A sealed selector switch needs a front half that guides the rotor, seats its O-ring, stops its travel and marks four settings 36° apart. From the rotor's axis and the contact floor (forward positive), the 10 mm square base meets it at 0.3 mm and enters with a spigot 8.8 mm square to 1.5 mm and 8.3 mm square to 1.9 mm, its lower right corner cut by 1 mm; a detent spring reaches 2.95 mm forward and 4.13 mm up; the rotor has a collar of 3.05 mm radius, a 0.6 mm thick bar with its front at 3.7 mm, which at mid-travel reaches 3.9 mm to the right, 2.0 mm wide, and 3.4 mm to the left, 2.8 mm wide, a 5.45 mm shoulder to 3.85 mm, and a 4.0 mm neck to 5.9 mm carrying a 4 x 1 mm ring. The bar must stop 57° either side of mid-travel against 50 mN·m, the board lies 5.12 mm below the axis, and all 300,000 a year are washed.

Glass-filled PBT, injection moulded along the rotor's axis, gives the whole inside from one core, so no seam crosses the seal. The seat is 5.65 mm across, which squeezes the 1 mm cord by 17.5 %; a 6.2 mm lead-in lets the 6 mm ring enter. The 4.2 mm bore guides the neck.

Two posts stand in the bar's chamber. Their flanks are angled to lie flat on the bar, and both work at each end of travel, so 50 mN·m becomes about 7.5 N on each.

The 8.4 mm room is 0.2 mm a side smaller than the spigot's band, for an ultrasonic shear joint. A rebate at its mouth takes the melt, and the outside ridge thickens the lip there from 0.15 to 0.27 mm. Ridge and stand-offs rest on the board.

Three corners are cored to keep the walls even. The fourth is cut away outside, which marks the way up. Four raised ticks show the settings.

CAD program (CadQuery, mm):

```python
"""Housing."""

from math import cos, radians, sin, tan
import cadquery as cq

side, corner_r, edge_r = 10, 0.5, 0.12
housing_depth, base_depth = 5.5, 1.1
ridge_out, ridge_h, ridge_r = 0.12, 0.4, 0.1
notch_leg, notch_depth, notch_r = 2.9, 1.6, 0.3
wall, lip_t, draft_angle = 0.8, 0.7, 0.5
room_side = side - 2 * wall
room_r = 0.4
room_depth = 2.7
key_leg = 1  # one corner of room and spigot is cut off, so that the case closes one way only
core_d, core_at = 1, 3.55  # cored corners
core_spots = [(-core_at, -core_at), (-core_at, core_at), (core_at, core_at)]
standoff_w, standoff_l, standoff_gap = 0.8, 3, 5
board_y = -side / 2 - ridge_out  # ridge and stand-offs stand on this plane
back_z = -wall
seam_z = back_z + base_depth
face_z = seam_z + housing_depth
room_z, seat_z = seam_z + room_depth, face_z - lip_t
weld_bite = 0.2
scarf = 0.1
trap_w, trap_h, trap_draft = 0.45, 0.3, 20  # the rebate in the housing's mouth takes the melt
positions, step = 4, 36
half_sweep = step * (positions - 1) / 2
tick_l, tick_w, tick_h, tick_draft = 0.5, 0.22, 0.1, 10
head_d = 4
witness_d, witness_depth = 5.3, 0.02  # faint ring that the mould's insert leaves round the bore
play = 0.2
seat_d = 5.65
gland_l = 1.25
mouth_d, mouth_l, shoulder_h = 6.2, 0.4, 0.15  # the seat's lead-in is wider than the ring
thrust_z = seat_z - gland_l - shoulder_h
chamber_r = 4.05
bar_widths = (2, 2.8)
post_from, overtravel = 3.2, 3


def level(z, x=0, y=0):
    return cq.Workplane("XY", origin=(x, y, z))


def room_outline(grow=0):
    """Sketches the square of room and spigot with its key corner, grown so much a side."""
    half, key = room_side / 2 + grow, room_side / 2 - key_leg + grow * tan(radians(45 / 2))
    points = [(half, half), (-half, half), (-half, -half), (key, -half), (half, -key), (half, half)]
    return cq.Sketch().polygon(points).vertices().fillet(room_r + grow)


bore_r, seat_r = (head_d + play) / 2, seat_d / 2
outline = cq.Sketch().rect(side, side).vertices().fillet(corner_r)
housing = level(seam_z).placeSketch(outline).extrude(housing_depth, taper=draft_angle)

# Orientation notch
notch = (
    level(face_z, side / 2, -side / 2)
    .polygon(4, 2 * notch_leg)
    .extrude(-notch_depth, taper=draft_angle)
)
housing = housing.cut(notch)
housing = (
    housing.edges()
    .filter(lambda e: face_z - notch_depth + 0.1 < e.Center().z < face_z - 0.1)
    .fillet(notch_r)
)
housing = housing.faces(">Z").edges().fillet(edge_r)

# Ridge round the rim
ridge = (
    level(seam_z)
    .rect(side + 2 * ridge_out, side + 2 * ridge_out)
    .extrude(ridge_h)
    .edges("|Z")
    .fillet(corner_r + ridge_out)
    .faces(">Z")
    .edges()
    .fillet(ridge_r)
)
housing = housing.union(ridge)

# Stand-offs underneath
standoffs = (
    level(seam_z + ridge_h / 2, 0, board_y + wall / 4)
    .rarray(standoff_gap, 1, 2, 1)
    .rect(standoff_w, wall / 2)
    .extrude(standoff_l)
)
housing = housing.union(standoffs)

# Square room for the detent spring and the base's spigot; flash trap and scarf at its mouth
for z, grow, depth, angle in (
    (seam_z, 0, room_depth, draft_angle),
    (seam_z, weld_bite + trap_w, trap_h, trap_draft),
    (seam_z + trap_h, scarf, 2 * scarf, 45),
):
    housing = housing.cut(level(z).placeSketch(room_outline(grow)).extrude(depth, taper=angle))

# Cored corners
cores = (
    level(room_z)
    .pushPoints(core_spots)
    .circle(core_d / 2)
    .extrude(seat_z - room_z, taper=draft_angle)
)
housing = housing.cut(cores)

# Chamber with two stop posts, whose flanks lie flat on the rotor's bar
stop = radians(half_sweep + overtravel)
right, left = [
    [(way * (y * cos(stop) - w / 2) / sin(stop), y) for y in (post_from, room_side / 2)]
    for way, w in zip((1, -1), bar_widths)
]
chamber_h = thrust_z - room_z
post = (
    level(thrust_z)
    .polyline([*right, *reversed(left)])
    .close()
    .offset2D(chamber_h * tan(radians(draft_angle)), "intersection")  # posts are thickest at the chamber's end
    .extrude(-chamber_h, taper=draft_angle)
)
chamber = (
    level(room_z)
    .circle(chamber_r)
    .extrude(chamber_h, taper=draft_angle)
    .cut(post)
    .cut(post.mirror("XZ"))
)
housing = housing.cut(chamber)

# Witness ring and ticks
housing = housing.cut(level(face_z).circle(witness_d / 2).extrude(-witness_depth))
ticks = (
    level(face_z - witness_depth)
    .polarArray(bore_r, 90 - half_sweep, step, positions, fill=False)
    .rect(2 * tick_l, tick_w)
    .extrude(tick_h, taper=tick_draft)
)
housing = housing.union(ticks)

# Bore, and the seal's seat with its lead-in
bore = (
    cq.Workplane("XZ")
    .polyline([
        (0, thrust_z), (mouth_d / 2, thrust_z), (seat_r, thrust_z + mouth_l), (seat_r, seat_z),
        (bore_r, seat_z), (bore_r, face_z + tick_h), (0, face_z + tick_h),
    ])
    .close()
    .revolve(360, (0, 0, 0), (0, 1, 0))
)
housing = housing.cut(bore)

result = housing
```
